Each tensioner pulley needs two of these, one per side, to hold its ball bearing: 300,000 a year.

The bearing is 40 mm outside (+0/−0.011) and 12 wide, with corner radii of at least 0.6. The pulley's web, 3 mm thick, surrounds its middle, so 4.5 mm of outer ring stands out on each side. The web is flat out to radius 35. Three 5 mm rivets at radius 29 clamp the piece to it; their heads are 9.5 mm across.

The outer ring turns under a belt load of up to 550 N and must never creep in its seat. Touch only that ring, outside 34 mm diameter: seals and a standing inner ring lie inside. A fixed dished washer passes 2.3 mm in front of the bearing's face, so stay clear of it. Salt and water reach the piece.

With the load turning relative to the outer ring, a loose seat would creep, so the fit must be tight for every pair. I draw a stepped ring in 1.5 mm DC01 and restrike the seat in the die to 39.95 ±0.036 mm. Against the bearing that is 0.003 to 0.086 mm of interference. The band is narrow for a pressing, so each seat is gauged.

The step is 4.5 mm deep, the length of ring that stands out of the web, and its bends leave about 1.7 mm of straight seat. A lip turns in to 35 mm diameter and holds the ring endways without reaching the seals. It stands 1.5 mm in front of the bearing, 0.8 mm short of the fixed washer.

The 68 mm flange lies inside the flat of the web and extends just beyond the rivet heads. Its 5.2 mm holes are pierced last, with the piece nested on the seat, so they are true to the bearing.

Bare DC01 would rust in salt and water, so the pulley is painted once it is riveted, with the bearing's seals and inner ring masked and the paint dried at no more than 80 °C to spare seals and grease. Painted earlier, the seat would lose its gauged size.

The part in OpenSCAD (millimetres):

```openscad
// Retainer.

$fn = 180;

SHEET = 1.5;
BEND_R = 0.8;
BEARING_D = 40;
BEARING_W = 12;
SEAT_DEPTH = BEARING_W / 2 - SHEET;
RETAINER_D = 68;
SEAT_TIGHT = 0.05;
LIP_D = 35;
RIVETS = 3;
RIVET_R = 29;
RIVET_HOLE = 5.2;

eps = 0.01;

// Under and upper face of a retainer: lip over the outer ring, bearing seat, flange.
seat_r = (BEARING_D - SEAT_TIGHT) / 2;
under = [
    [LIP_D / 2, SEAT_DEPTH],
    [seat_r, SEAT_DEPTH, 0.5],
    [seat_r, 0, BEND_R + SHEET],
    [RETAINER_D / 2, 0]
];
upper = [
    [LIP_D / 2, SEAT_DEPTH + SHEET],
    [seat_r + SHEET, SEAT_DEPTH + SHEET, 0.5 + SHEET],
    [seat_r + SHEET, SHEET, BEND_R],
    [RETAINER_D / 2, SHEET]
];

function reverse(list) = [for (i = [len(list) - 1 : -1 : 0]) list[i]];
function xy(c) = [c[0], c[1]];
function unit(v) = v / norm(v);

// Points of a right-angled corner p, rounded by r, between its neighbours a and b.
function arc(a, p, b, r) =
    let (u = unit(a - p), v = unit(b - p), steps = ceil($fn / 4))
    [for (i = [0 : steps])
        let (t = 90 * i / steps)
        p + r * (u * (1 - sin(t)) + v * (1 - cos(t)))];

// A polygon through [x, y] or [x, y, corner radius].
module rounded(corners) {
    n = len(corners);
    polygon([
        for (i = [0 : n - 1])
            let (c = corners[i])
            each len(c) > 2
                ? arc(xy(corners[(i + n - 1) % n]), xy(c), xy(corners[(i + 1) % n]), c[2])
                : [c]
    ]);
}

// A section of [r, z] or [r, z, corner radius], revolved about z.
module ring(corners) {
    rotate_extrude()
        rounded(corners);
}

module pressing(under, upper) {
    difference() {
        ring(concat(under, reverse(upper)));
        for (i = [0 : RIVETS - 1])
            rotate(i * 360 / RIVETS)
                translate([RIVET_R, 0, -eps])
                    cylinder(d = RIVET_HOLE, h = SHEET + 2 * eps);
    }
}

pressing(under, upper);
```
